- Closes the filler neck of a 30 L spray tank on a drone. Opened at every refill, with wet gloves, in about half a turn.
- Datum: the neck's top rim; heights along its axis.
- The neck has four interrupted thread starts, each 42 mm long, 97 mm at the root and 103 mm at the crest, with a lead of 24 mm. Their loaded faces look down, about 7 mm below the rim. A post takes the last 4 mm of each start and stops the cap.
- A 103 mm shoulder begins 12.5 mm below the rim.
- Seal: a foam ring, 97 × 84 × 3 mm, pressed 1 mm by a bead on the rim, 92 to 95 mm across. This takes about 50 N.
- A strainer's rim, 83 to 91 mm across, lies in the neck's 92 mm bore, 3.7 mm below the datum, and must not lift out.
- A rubber umbrella valve lets air in. It needs a 5 mm hole in a 3 mm wall, and its disc is 22 mm wide.
- Pesticides, fertiliser, sun.
- 3,000 a year.

Polypropylene resists the chemicals and moulds well. It must be a black, UV-stabilised grade, as plain polypropylene turns brittle in the sun. A full internal thread would need an unscrewing core. Here four short lugs, 24 mm long and 2.8 mm thick, pull on the neck's starts. Four fingers of the mould reach through the roof to form their upper faces. The openings that they leave lie outside the bead's line of contact, so they cannot leak.

The skirt is 109 mm outside with a 104 mm bore, which clears the thread's crest. From the post, a lug slides 38 mm before it is out from under its start: 46°, an eighth of a turn, in which the cap rises 3 mm. The cap then lifts straight off, well within the half turn; its skirt clears the rim after 14 mm.

A ring under the roof, 86 mm across, stretches the foam in place. It reaches 3.5 mm below the rim, so it holds the strainer down with 0.2 mm to spare.

The roof is 3 mm thick, with the valve's hole in the middle and four 3 mm air holes, which its disc covers from below. Twelve lobes and a raised bar give gloves a grip.

The model, in CadQuery:

```python
"""Filler cap. Its lugs leave the neck's starts after an eighth of a turn. The ring under its roof carries the gasket and keeps the strainer down.
z points up, out of the tank; the neck's top rim is at z = 38."""

from math import atan2, cos, pi, radians, sin, tan
import cadquery as cq


def tand(angle):
    return tan(radians(angle))


Z = cq.Vector(0, 0, 1)
DRAFT = 1
SHUT_OFF = 3  # lean of a notch or window at which the halves of a mould shut on each other
NECK_D = 97
NECK_STARTS = 4
NECK_LEAD = 24
FLANK_Z = 30.8
CAP_LUG = (-18, 6)
CAP_FROM = 24
CAP_D = 109
CAP_BORE = 104
CAP_ROOF = 40
CAP_WALL = 3
CAP_LOBES = 12
VENT_D = 5
LEDGE_Z = 33
VENT_HOLES = [(x, y) for x in (-4.5, 4.5) for y in (-4.5, 4.5)]


def outline(points, inset=0):
    """The wire of an anticlockwise polygon, set in all round by inset; a third number rounds that corner."""
    rows, corners, edges = [(*p, 0)[:3] for p in points], [], []
    for before, (x, y, r), after in zip(rows[-1:] + rows, rows, rows[1:] + rows[:1]):
        p = cq.Vector(x, y)
        a, b = (p - cq.Vector(*before[:2])).normalized(), (cq.Vector(*after[:2]) - p).normalized()
        at, bend = p + Z.cross(a + b) * (inset / (1 + a.dot(b))), 1 if a.cross(b).z > 0 else -1
        reach = (r - bend * inset) * tan(a.getAngle(b) / 2) if r else 0
        corners.append((at - a * reach, a, at + b * reach, r))
    for (start, tangent, end, r), (following, *_) in zip(corners, corners[1:] + corners[:1]):
        if r:
            edges.append(cq.Edge.makeTangentArc(start, tangent, end))
        edges.append(cq.Edge.makeLine(end, following))
    return cq.Wire.assembleEdges(edges)


def rect(x0, x1, y0, y1, r=0):
    return [(x0, y0, r), (x1, y0, r), (x1, y1, r), (x0, y1, r)]


def prism(points, z0, z1, draft):
    """An outline extruded from z0 to z1, narrowing by the draft."""
    base = outline(points).moved(cq.Location((0, 0, z0)))
    end = outline(points, abs(z1 - z0) * tand(draft)).moved(cq.Location((0, 0, z1)))
    return cq.Workplane(obj=cq.Solid.makeLoft([base, end], True))


def turn(body, angle):
    return body.rotate((0, 0, 0), (0, 0, 1), angle)


THREAD_RAMP = atan2(NECK_LEAD, pi * (NECK_D - 2))
FLANK = cq.Plane((0, 0, FLANK_Z), (1, 0, 0), (0, -sin(THREAD_RAMP), cos(THREAD_RAMP)))
STARTS = [360 * k / NECK_STARTS for k in range(NECK_STARTS)]
CAP_LUG_T = 2.8
lug_middle = cq.Workplane(FLANK).workplane(offset=-CAP_LUG_T / 2)


def cap_window():
    """The finger of the mould that forms a lug's flank through the cap's roof, outside the seal."""
    inner, outer, top = NECK_D / 2 + 0.6, CAP_BORE / 2, CAP_ROOF + 10
    lean = (top - CAP_FROM) * tand(SHUT_OFF)
    y0, y1 = CAP_LUG[0] - 0.2, CAP_LUG[1] + 0.2
    sector = (
        cq.Workplane("YZ", origin=(30, 0, 0))
        .polyline([(y0, CAP_FROM), (y1, CAP_FROM), (y1 + lean, top), (y0 - lean, top)])
        .close()
        .extrude(30)
    )
    return (
        cq.Workplane("XZ")
        .polyline([(inner, CAP_FROM), (outer, CAP_FROM), (outer + 0.25, top), (inner - lean, top)])
        .close()
        .revolve(360, (0, 0, 0), (0, 1, 0))
        .intersect(sector)
        .intersect(lug_middle.rect(200, 200).extrude(50))
    )


CAP_GASKET = (NECK_D, 84, 3)

r, top, ring, tip = CAP_D / 2, CAP_ROOF + CAP_WALL, CAP_GASKET[1] / 2 + 1.1, NECK_D / 2 + 0.5
on_circle = lambda r, y: ((r**2 - y**2) ** 0.5, y)
ys = [CAP_LUG[0], sum(CAP_LUG) / 2, CAP_LUG[1]]
lug_points = [on_circle(tip, ys[2]), (*on_circle(tip + 1.4, ys[1]), 40), on_circle(tip, ys[0]), *(on_circle(r - 1, y) for y in ys)]
lug = prism(lug_points, 0, CAP_LUG_T / 2, 8).union(prism(lug_points, 0, -CAP_LUG_T / 2, 8))
lug = cq.Workplane(obj=lug.val().moved(lug_middle.plane.location))

part = (
    cq.Workplane("XZ")
    .polyline([
        (CAP_BORE / 2 - 0.2, CAP_ROOF), (CAP_BORE / 2 - 0.05, CAP_FROM), (r, CAP_FROM), (r - 0.3, top),
        (VENT_D / 2, top + 3), (VENT_D / 2 + 0.1, CAP_ROOF + 3), (ring - 2, CAP_ROOF),
        (ring - 1.8, LEDGE_Z + 1.5), (ring - 0.05, LEDGE_Z + 1.5), (ring, CAP_ROOF),
    ])
    .close()
    .revolve(360, (0, 0, 0), (0, 1, 0))
    .edges(cq.selectors.RadiusNthSelector(-2))  # the roof's outer rim
    .fillet(1.5)
)

# ribs for the fingers
grip = prism(rect(r - 1.5, r + 1.2, -6.5, 6.5, 0.9), CAP_FROM, top - 3.5, DRAFT)
for k in range(CAP_LOBES):
    part = part.union(turn(grip, 360 * k / CAP_LOBES))

# grip bar
bar = prism(rect(7, r - 2, -1.5, 1.5, 1), top - 0.2, top + 4.5, 2)
for angle in (20, 200):
    part = part.union(turn(bar, angle))

window = cap_window()
for start in STARTS:
    part = part.cut(turn(window, start))
for start in STARTS:
    part = part.union(turn(lug, start))

vent_h = top + 5 - CAP_ROOF
for x, y in VENT_HOLES:
    part = part.cut(cq.Workplane(obj=cq.Solid.makeCone(1.5, 1.5 + vent_h * tand(DRAFT), vent_h, cq.Vector(x, y, CAP_ROOF))))

result = part
```
